An endless chain in a fork's slide turns round a sprocket at each end. This axle carries one such sprocket and moves outward to tighten the chain. Positions count from the sprocket's middle plane.

- The sprocket holds a drawn-cup needle bearing for a 16 mm race, 20 mm long and centred. It has no inner ring.
- The slide's side walls begin 12 mm out on each side and end at 45 mm, where rollers pass. Each wall has a lengthwise slot 16.05 mm high.
- Two M8 tensioning screws lie along the slots, 21 mm out on each side, and pull the axle outward.
- An M6 set screw comes from below, 34.5 mm out on one side, and locks the axle after adjustment.
- The chain pulls the axle inward with up to 13 kN.
- 480 are needed a year.

The needles run directly on this axle, so its middle must be as hard and as round as a bearing race. I turn it from 16MnCr5, case-harden only the middle and grind the whole to 16 mm. The ends stay soft for their threads.

It is 80 mm long, which keeps each end 5 mm inside the wall. Two M8 threads cross it, 21 mm from the middle. The slots let it slide, so these screws take the chain's pull. With 6.5 kN at each screw and the bearing's load spread over 20 mm, bending at the middle is 6,500 x (21 − 5) / 402 = 259 MPa, which the steel's core can bear.

At one end a flat, 11 mm long and 2.5 mm deep, faces down. The set screw presses on it without raising a burr on the round surface.

The model, in build123d:

```python
"""Return pin, along z from the sprocket's middle plane; +x points down and y runs along the slots."""

from build123d import *

LEAD_IN = 0.5
RETURN_PIN_D, RETURN_PIN_L, RETURN_FLAT, RETURN_FLAT_L = 16, 80, 5.5, 11
JACK_X = 21


def both(values):
    """The places on both sides of the middle."""
    return sorted([-v for v in values] + list(values))


Y = Vector(0, 1, 0)
CUT = Mode.SUBTRACT
FOOTED = (Align.CENTER, Align.CENTER, Align.MIN)


def slab(x, y, z, mode=Mode.ADD):
    with Locations(tuple(sum(span) / 2 for span in (x, y, z))):
        Box(*(abs(b - a) for a, b in (x, y, z)), mode=mode)


def rounds(points, way, d, length, mode=Mode.ADD):
    with Locations(*[Plane(p, z_dir=way) for p in points]):
        Cylinder(d / 2, length, align=FOOTED, mode=mode)


def holes(points, way, d, depth):
    rounds(points, way, d, depth, CUT)


def outline(points, plane=Plane.XY, corner=0):
    with BuildSketch(plane, mode=Mode.PRIVATE) as sketch:
        Polygon(*points, align=None)
        if corner:
            fillet(sketch.vertices(), corner)
    return sketch.sketch


def turned(outside, inside=None):
    """Revolves an outer and an inner profile (radius, z), both rising, about z."""
    inside = inside or [(0, outside[0][1]), (0, outside[-1][1])]
    revolve(outline(outside + inside[::-1], Plane.XZ), axis=Axis.Z)


def barrel(d, start, end, edge=LEAD_IN):
    return [(d / 2 - edge, start), (d / 2, start + edge), (d / 2, end - edge), (d / 2 - edge, end)]


half = RETURN_PIN_L / 2
with BuildPart() as part:
    turned(barrel(RETURN_PIN_D, -half, half))
    slab((RETURN_FLAT, RETURN_PIN_D), both([RETURN_PIN_D]), (half - RETURN_FLAT_L, half), CUT)
    holes([(0, -RETURN_PIN_D, z) for z in both([JACK_X])], Y, 8, 2 * RETURN_PIN_D)

result = part.part
```
